Inside each underwater camera an imager has to be held on the tube's axis, and it should come out with the rear cap. Four a year, in dry nitrogen.

Zero is the rear cap's inner face. It has two M3 threads, 13 mm to either side of the axis, and a cable comes through its centre in a rubber grommet that needs a 12 mm hole. The cap has a recess there, 18 mm wide and 2.5 mm deep, for the grommet's rear lip. The imager is 35 mm square, centred, from 186 to 231 mm, and weighs 0.24 kg; its underside has M3 threads at 194 and 223. A drying cartridge with one M3 thread goes on the same level at 74 mm. The tube's bore is 56 mm. In front, a ring round the lens runs in that bore with 0.3 mm of play all round.

A flat strip under the imager with one end bent up does both jobs: the upstand screws to the cap and the strip carries the rest. 5052-H32 sheet bends without cracking at an inner radius equal to its 2 mm thickness, and it's light.

The strip's top lies 17.5 mm below the axis, half the imager's size, which puts the imager in the centre. At 36 mm wide its lower corners come to 26.5 mm from the axis, 1.5 mm inside the bore. It ends flush with the imager.

On its own it would sag about 4 mm under the imager when it is held level. That is acceptable on the bench; in the tube the lens ring takes over after 0.3 mm.

The upstand has the grommet's 12 mm hole and two 3.4 mm holes. Three more 3.4 mm holes in the strip take the cartridge and the imager from below.

The model, in build123d:

```python
"""Camera sled. z runs forward along the tube's axis, with the rear cap's inner face at z = 16; y points up."""

from build123d import *

CAMERA_SPIGOT = 16
CAMERA_DESICCANT_Z = 90
SLED_T = 2
SLED_W = 36
SLED_BOLTS = 26
IMAGER_W = 35
IMAGER_L = 45
IMAGER_Z = 202
CLEAR = {3: 3.4, 4: 4.5, 5: 5.5, 6: 6.6, 8: 9, 10: 11}
PORT = 12
Y = Vector(0, 1, 0)


def facing(point, way, x_dir=None):
    """A place whose z points that way."""
    return Plane(origin=point, z_dir=way, x_dir=x_dir).location


SLED_END, SLED_TOP = IMAGER_Z + IMAGER_L, 14
IMAGER_BOLTS = (IMAGER_Z + 8, IMAGER_Z + IMAGER_L - 8)

low = -IMAGER_W / 2
with BuildPart() as sled:
    with BuildSketch(Plane.ZY):
        Polygon((CAMERA_SPIGOT, low - SLED_T), (SLED_END, low - SLED_T), (SLED_END, low), (CAMERA_SPIGOT + SLED_T, low), (CAMERA_SPIGOT + SLED_T, SLED_TOP), (CAMERA_SPIGOT, SLED_TOP), align=None)
        fillet(vertices().sort_by_distance((CAMERA_SPIGOT, low - SLED_T, 0))[0], 2 * SLED_T)
        fillet(vertices().sort_by_distance((CAMERA_SPIGOT + SLED_T, low, 0))[0], SLED_T)
    extrude(amount=SLED_W / 2, both=True)
    with Locations((0, 0, CAMERA_SPIGOT)):
        Hole(PORT / 2, 2 * SLED_T)
        with PolarLocations(SLED_BOLTS / 2, 2):
            Hole(CLEAR[3] / 2, 2 * SLED_T)
    with Locations(*[facing((0, low, z), Y) for z in (CAMERA_DESICCANT_Z, *IMAGER_BOLTS)]):
        Hole(CLEAR[3] / 2)

result = sled.part
```
